This housing closes the rear of a motor with built-in drive, and cools its power board. Datum: front face and motor axis, y up, z to the rear. Length up to 38 mm, in the motor's 60 mm lobed section.

- In front: a plastic plate, whose four guide blades reach 26.3 mm from the axis on the diagonals, 8 mm deep. Four M3 × 40 screws from the rear at (±16, ±26.5) also earth the housing.
- Power board: eight-sided, 45.8 × 50 mm, rear face at z = 22.6. M2.5 screws at (±20, −2) and (±15, −16.2) reach 4.4 mm past it.
- Eight transistors on that face, 1 mm high, cover 26 × 15 mm about (0, −3) and lose 3.2 W. Their 1.5 mm pad wants 0.4 mm of squeeze.
- On top, at y = 30.4: a plastic tray. Its collar, 23.8 × 7.8 mm, enters at z = 19; M3 screws at x = ±11.8, z = 2.7 pull with 154 N each.

Air 40 °C. 6,000 a year; no slides in the die.

Cooling, earthing and a closed back in one piece call for a metal casting: A380, die cast along the axis and painted, then machined where it mates.

The transistors' heat goes into a pedestal faced at z = 24.7, which leaves 1.1 mm for the squeezed pad. Behind it is a 2.5 mm back with nine fins, 6 mm high at 5 mm pitch. The outer fins are shorter, to clear the screw heads. Seven grooves in each side run out to the rear, so they leave the die without slides.

The power board sits on four bosses tied to the walls. Their holes are drilled 6.4 mm deep, which would break through the back, so short tails stand behind them.

The inside is an eight-sided room that the guide blades fit with 0.1 mm of play. The top land is milled flat, with a 24 × 8 mm window and two tapped holes in a wall of about 5 mm. Spot faces of 6 mm bare the metal under the rear screw heads for the earth path. Overall length is 34.5 mm.

The model, in CadQuery:

```python
"""Drive housing."""

import cadquery as cq
from math import cos, hypot, radians, sin, tan

FRAME = 60
LENGTH = 125.5
FRONT_L = 11
SHEET = 0.5  # lamination
STATOR_SHEETS = 130  # on average: each stack is gauged to its length within half a sheet
STACK_L = STATOR_SHEETS * SHEET
REAR_L = 12.5
BARRIER_T = 2.5
REAR_Y = FRONT_L + STACK_L
BARRIER_Y = REAR_Y + REAR_L
HOUSING_Y = BARRIER_Y + BARRIER_T
DRAFT = 1  # outer walls of castings and mouldings
CORE_DRAFT = 3  # walls that shrink onto the die
STOCK = 0.5  # on cast faces that are machined
BOLT_SQUARE = 47.14
TIE_X, TIE_Y = 26.5, 16
M3, M3_CLEAR = 3, 3.4
M25 = 2.5
M25_CORE = 2.05
SPOT_D, SPOT_DEPTH = 6, 0.3  # bare metal under the heads of the housing screws, which earth the housing
LOBE_R = FRAME / 2 - TIE_X
RELIEF_R = hypot(TIE_X - BOLT_SQUARE / 2, TIE_Y - BOLT_SQUARE / 2) - LOBE_R


def corners(x, y):
    return [(x, y), (-x, y), (-x, -y), (x, -y)]


def turned(at, angle):
    return at[0] * cos(radians(angle)) - at[1] * sin(radians(angle)), at[0] * sin(radians(angle)) + at[1] * cos(radians(angle))


HOUSING_SCREWS = corners(TIE_Y, TIE_X)
BOARD_T = 1.6
HOUSING_L = LENGTH - HOUSING_Y
ROOM_X, ROOM_R, ROOM_DRAFT = 24.3, 26.4, 2
FIN_H, BACK_T = 6, 2.5
BACK_Z = HOUSING_L - FIN_H
FLOOR_Z = BACK_Z - BACK_T
GROOVES, GROOVE_PITCH, GROOVE_W, GROOVE_X, GROOVE_Z = 7, 5, 2.2, 27.2, 3
FINS, FIN_PITCH, FIN_T, FIN_REACH, FIN_CORNER = 9, 5, 2, 27, 36.5
LAND_W, LAND_H = 30, 0.4
POWER_BOARD_Y = 112
POWER_SCREWS = [(-20, -2), (20, -2), (-15, -16.2), (15, -16.2)]
BOSS_ANGLES = [180, 0, 225, 315]  # toward the wall that each boss is tied to
BOSS_D, BOSS_TAIL, BOSS_THREAD, BOSS_DRILLED = 5.4, 3.5, 5.5, 6.4
FET_H = 1
HIGH_Y = 1.5
LOW_Y = -7.5
PAD_L, PAD_W, PAD_T, PAD_SQUEEZE = 27, 16, 1.5, 0.4
PAD_Y = (HIGH_Y + LOW_Y) / 2
BOSS_Z = POWER_BOARD_Y + BOARD_T - HOUSING_Y
PEDESTAL_Z = BOSS_Z + FET_H + PAD_T - PAD_SQUEEZE
LINK_PITCH = 2
LINK_Y = POWER_BOARD_Y - LINK_PITCH
TRAY_SCREW_X, TRAY_SCREW_Y = 11.8, 93.7
TRAY_SCREWS = [(-TRAY_SCREW_X, TRAY_SCREW_Y), (TRAY_SCREW_X, TRAY_SCREW_Y)]
WINDOW_L = 24
WINDOW_W = 8
WINDOW_R = 2.2


def flat(z, x=0, y=0):
    return cq.Workplane("XY", origin=(x, y, z))


def slope(depth, angle):
    return depth * tan(radians(angle))


def frame_outline(z, inset=0):
    """The motor's section: eight lobes for screws, and a hollow at each corner for the mounting bolts."""
    reach = FRAME / 2 - inset
    share = (LOBE_R - inset) / (LOBE_R + RELIEF_R)
    meet = (TIE_X + (BOLT_SQUARE / 2 - TIE_X) * share, TIE_Y + (BOLT_SQUARE / 2 - TIE_Y) * share)
    outline = flat(z).moveTo(reach, -TIE_Y)
    for angle in range(0, 360, 90):
        b, c, d, e = (turned(p, angle) for p in ((reach, TIE_Y), meet, meet[::-1], (TIE_Y, reach)))
        outline = (
            outline.lineTo(*b)
            .tangentArcPoint(c, relative=False)
            .tangentArcPoint(d, relative=False)
            .tangentArcPoint(e, relative=False)
        )
    return outline.close().val()


def octagon(reach, corner, side):
    """Eight flats at reach from the axis; the two upright ones at side."""
    across = reach * 2**0.5
    quarter = [(side, across - side), (across - reach, reach)]
    half = quarter + [(-x, y) for x, y in quarter[::-1]]
    points = half + [(-x, -y) for x, y in half]
    return cq.Sketch().polygon(points + points[:1]).vertices().fillet(corner)


def slab(length, width, corner):
    return cq.Sketch().rect(length, width).vertices().fillet(corner)


FIN_PLACES = [(k - (FINS - 1) / 2) * FIN_PITCH for k in range(FINS)]
GROOVE_PLACES = [(k - (GROOVES - 1) / 2) * GROOVE_PITCH for k in range(GROOVES)]


def housing_casting():
    frame = cq.Solid.makeLoft([frame_outline(-STOCK), frame_outline(BACK_Z, slope(BACK_Z + STOCK, DRAFT))], True)
    casting = cq.Workplane(obj=frame)
    # the land for the tray
    casting = casting.union(
        flat(-STOCK, 0, FRAME / 2 + LAND_H + 0.8 - 3)
        .placeSketch(slab(LAND_W + 1, 6, 1))
        .extrude(BACK_Z + STOCK, taper=DRAFT)
    )
    # cooling grooves in both sides, and fins on the back
    wider = slope(BACK_Z - GROOVE_Z, DRAFT)
    for y in GROOVE_PLACES:
        for side in (-1, 1):
            blade = (
                flat(BACK_Z, side * (GROOVE_X + 5 - wider), y)
                .slot2D(10, GROOVE_W + 2 * wider)
                .extrude(GROOVE_Z - BACK_Z, taper=DRAFT)
                .faces("<Z")
                .edges()
                .fillet(0.8)
            )
            casting = casting.cut(blade)
    for x in FIN_PLACES:
        casting = casting.union(
            flat(BACK_Z, x)
            .slot2D(2 * min(FIN_REACH, FIN_CORNER - abs(x)), FIN_T, 90)
            .extrude(FIN_H, taper=CORE_DRAFT)
        )
    for x, y in POWER_SCREWS:
        casting = casting.union(flat(BACK_Z, x, y).circle((BOSS_D - 0.8) / 2).extrude(BOSS_TAIL, taper=CORE_DRAFT))
    back = casting.faces("+Z").filter(lambda face: abs(face.Center().z - BACK_Z) < 0.01).val()
    casting = casting.newObject([edge for root in back.innerWires() for edge in root.Edges()]).fillet(0.5)
    # the room for the boards, the power board's bosses and the transistors' pedestal
    wider = slope(STOCK, ROOM_DRAFT)
    pedestal = (
        flat(FLOOR_Z, 0, PAD_Y)
        .placeSketch(slab(PAD_L + 1, PAD_W + 1, 2))
        .extrude(PEDESTAL_Z - STOCK - FLOOR_Z, taper=2 * CORE_DRAFT)
    )
    room = (
        flat(-STOCK)
        .placeSketch(octagon(ROOM_R + wider, 3, ROOM_X + wider))
        .extrude(FLOOR_Z + STOCK, taper=ROOM_DRAFT)
        .cut(pedestal)
        .faces(">Z")
        .edges()
        .fillet(0.8)
    )
    casting = casting.cut(room)
    for (x, y), angle in zip(POWER_SCREWS, BOSS_ANGLES):
        u, v = turned((1.5, 0), angle)
        casting = casting.union(
            flat(FLOOR_Z, x + u, y + v)
            .slot2D(BOSS_D + 3, BOSS_D, angle)
            .extrude(BOSS_Z - STOCK - FLOOR_Z, taper=CORE_DRAFT)
        )
    return casting


def housing_top(y=0):
    """The land as a plane. Its x runs to -x; its y runs to the rear and counts from the motor's flange face, 91 mm ahead of this part's front face (z = 0)."""
    return cq.Workplane(cq.Plane((0, FRAME / 2 + LAND_H, y - HOUSING_Y), (-1, 0, 0), (0, 1, 0)))


housing = housing_casting()
# the rim, the bosses and the pedestal are faced
housing = (
    housing.cut(flat(-2 * STOCK).box(2 * FRAME, 2 * FRAME, 2 * STOCK, centered=(True, True, False)))
    .cut(
        flat(0)
        .placeSketch(octagon(ROOM_R - slope(BOSS_Z, ROOM_DRAFT), 3, ROOM_X - slope(BOSS_Z, ROOM_DRAFT)))
        .extrude(BOSS_Z)
    )
    .cut(flat(PEDESTAL_Z, 0, PAD_Y).placeSketch(slab(PAD_L + 2, PAD_W + 2, 2)).extrude(-2 * STOCK))
)
housing = (
    housing.cut(flat(-STOCK).pushPoints(HOUSING_SCREWS).circle(M3_CLEAR / 2).extrude(HOUSING_L + 2 * STOCK))
    .cut(flat(BACK_Z).pushPoints(HOUSING_SCREWS).circle(SPOT_D / 2).extrude(-SPOT_DEPTH))
    .cut(flat(BOSS_Z).pushPoints(POWER_SCREWS).circle(M25 / 2).extrude(BOSS_THREAD))
    .cut(flat(BOSS_Z).pushPoints(POWER_SCREWS).circle(M25_CORE / 2).extrude(BOSS_DRILLED))
)
# the land is faced, and takes the window for the tray's collar and the tray's screws
housing = (
    housing.cut(housing_top().rect(FRAME, 4 * LENGTH).extrude(2))
    .cut(housing_top(LINK_Y).placeSketch(slab(WINDOW_L, WINDOW_W, WINDOW_R)).extrude(-7))
    .cut(housing_top().pushPoints(TRAY_SCREWS).circle(M3 / 2).extrude(-7))
)

result = housing
```
